Hold an inductive safety switch that tells a field machine whether one end of it has been lowered to the ground.

- The switch is a threaded barrel, M18×1, 80 mm long, 70 g. Two ring nuts fix it, 24 mm across flats and 4 mm thick.
- Its axis is horizontal, 40 mm above the top face of a steel frame tube, and runs across the tube.
- The tube's top is 40 mm wide with 5 mm corner radii. The holder stands 10 mm off its centreline.
- The switch is set 3 mm from a moving steel flag on assembly, so it must be adjustable along its axis.
- A hand or tool may knock it with 100 N along its axis. It must not bend out of setting.
- Outdoors, damp, with towing shocks.
- Yearly need: 40.

The barrel's own thread gives the 3 mm setting, so the holder can be a plain upright plate with one 18.5 mm hole, clamped between the two nuts. No slot is needed, and nothing can slide out of adjustment sideways.

A 100 N knock at 40 mm height gives 4 N·m at the foot. On a section 40 mm wide and 3 mm thick that is 4000 / 60 = 67 MPa, well inside S235, so the plate needs no rib or fold. The 40 mm width also gives a long weld. At 10 mm off centre the foot still stands on the tube's flat, which reaches 15 mm from the centreline.

The top edge lies 15 mm above the hole's centre. A 24 mm nut reaches 13.9 mm at its corners, so it seats fully. The two upper corners are rounded to 8 mm for the hands that set the switch. The blank is laser cut and welded on.

The part in CadQuery (millimetres):

```python
"""Kneel tab. Stands on a cross tube and holds a kneel switch; its hole is the origin."""

import cadquery as cq

SKIN = 3
DEEP = 60
KNEEL_R = 70
KNEEL_D = 18

foot = DEEP / 2 - KNEEL_R
tab = (
    cq.Workplane("XZ")
    .polyline([(-20, foot), (20, foot), (20, 15), (-20, 15)])
    .close()
    .extrude(SKIN / 2, both=True)
    .edges("|Y and >Z")
    .fillet(8)
    .faces("<Y")
    .workplane(origin=(0, 0, 0))
    .hole(KNEEL_D + 0.5)
)

result = tab
```
